Three fuse holders in a battery vehicle must be reached through a service opening in the rear cover; each has a 32 × 108 mm foot, 3 mm thick, with two M4 screws 96 mm apart. Their support starts from the rear face of a 40 mm high frame tube: measured from that face and the tube's top, the cover's inner side is 164 mm back, the opening's lower edge is 11 mm down, and the battery's top is 55 mm down. Allow for 100 N at the free end when someone pulls a cable, in dry indoor air, for 60 vehicles a year.

A flat plate welded to the tube by one edge is enough. It is laser cut from 4 mm S235 and coated with the frame.

The three holders stand side by side, 38 mm apart, which leaves 6 mm between their feet. That makes the plate 124 mm wide, with 8 mm outside the outer feet. It is 135.5 mm deep, so the holders' screws end 12 mm from its rear edge and 28 mm stay free to the cover for hands and cables. The plate sits with its top 8 mm below the tube's top, just above the opening's lower edge, and well clear of the battery.

A 100 N pull at the end gives 13.6 N m at the weld. Over 331 mm³ that is 41 MPa. Six M4 threads are cut directly in the plate, so the fuses can be changed from above without nuts.

The model, in CadQuery:

```python
"""Fuse shelf. y runs to the rear, and z = 0 is the plate's top; the tube's rear face lies at y = 464.5, and its top at z = 8."""

import cadquery as cq

PITCH = 127
TUBE = 40
FRAME_Y = 3.5 * PITCH
LUG_T = 4
SHELF_W = 124
SHELF_END = 600
FUSES_AT, FUSE_HOLES = [(x, 540) for x in (38, -38, 0)], [(0, -48), (0, 48)]  # main, converter, charger

FUSE_SPOTS = [(x + u, y + v) for x, y in FUSES_AT for u, v in FUSE_HOLES]

root = FRAME_Y + TUBE / 2
shelf = (
    cq.Workplane("XY", origin=(0, root, -LUG_T))
    .box(SHELF_W, SHELF_END - root, LUG_T, centered=(True, False, False))
    .edges("|Z and >Y")
    .fillet(6)
    .faces(">Z")
    .workplane(origin=(0, 0, 0))
    .pushPoints(FUSE_SPOTS)
    .hole(4)
)

result = shelf
```
